The cutter rail of a wall-cutting machine turns about a level axis and must lock every 15 degrees. This part turns with the rail's hub and gives the locks something to hold.

All radii are from the hub's axis:
- The hub's rear end is 76.2 mm across, with six M6 threads on a 62 mm circle. A bearing of 47 mm outside diameter sits flush in it and must not creep out.
- A standing plunger has an 8 mm pin at radius 84 mm.
- Two standing clamps have 10 mm studs at radius 109 mm. Their jaws reach inward to radius 90 mm. So do the 1.2 mm pads behind them, which lie on the standing plate and back what the jaws press on.
- A standing plate lies 6 mm behind the hub's end. Nothing may rub on it.
- The rail's weight turns the hub with up to 125 N m, which the plunger alone must hold.

It works in wet dust. 200 are needed a year.

At 84 mm radius, 125 N m puts 1.49 kN on the plunger's pin. In 4.76 mm aluminium that is 1,490 / (8 x 4.76) = 39 MPa on the hole's side, so 6061 is strong enough and keeps the disc light. This thickness also leaves 1.2 mm to the plate behind, which the pads fill at the clamps, so the jaws grip the disc on both faces and don't bend it.

Twenty-four holes of 8.3 mm give the 15 degree steps. The disc is 200 mm across: its rim passes 4 mm inside the clamp studs, and the jaws have a plain band 10 mm wide to grip outside the holes.

The 44 mm bore is smaller than the bearing, so the disc also holds the bearing in the hub. Six countersunk holes keep the screw heads out of the narrow gap. Six openings of 33 mm between the screws and the index holes take out weight. The outline and large holes are laser-cut; the screw holes are drilled and countersunk.

The model, in build123d:

```python
"""Index disc."""

from build123d import *

PLATE = 4.76
CLEAR = {3: 3.4, 4: 4.5, 5: 5.5, 6: 6.6, 8: 9, 10: 11}
DISC_D = 200
DISC_BORE = 44
INDEX_R = 84
INDEX_COUNT = 24
INDEX_PIN = 8
HUB_PCD = 62
HUB_SCREWS = 6

with BuildPart() as disc:
    with BuildSketch():
        Circle(DISC_D / 2)
        Circle(DISC_BORE / 2, mode=Mode.SUBTRACT)
        with PolarLocations(INDEX_R, INDEX_COUNT):
            Circle(INDEX_PIN / 2 + 0.15, mode=Mode.SUBTRACT)
        with PolarLocations(58, 6, start_angle=30):
            Circle(16.5, mode=Mode.SUBTRACT)
    extrude(amount=PLATE)
    with Locations((0, 0, PLATE)), PolarLocations(HUB_PCD / 2, HUB_SCREWS):
        CounterSinkHole(CLEAR[6] / 2, 1.12 * 6, counter_sink_angle=90)

result = disc.part
```
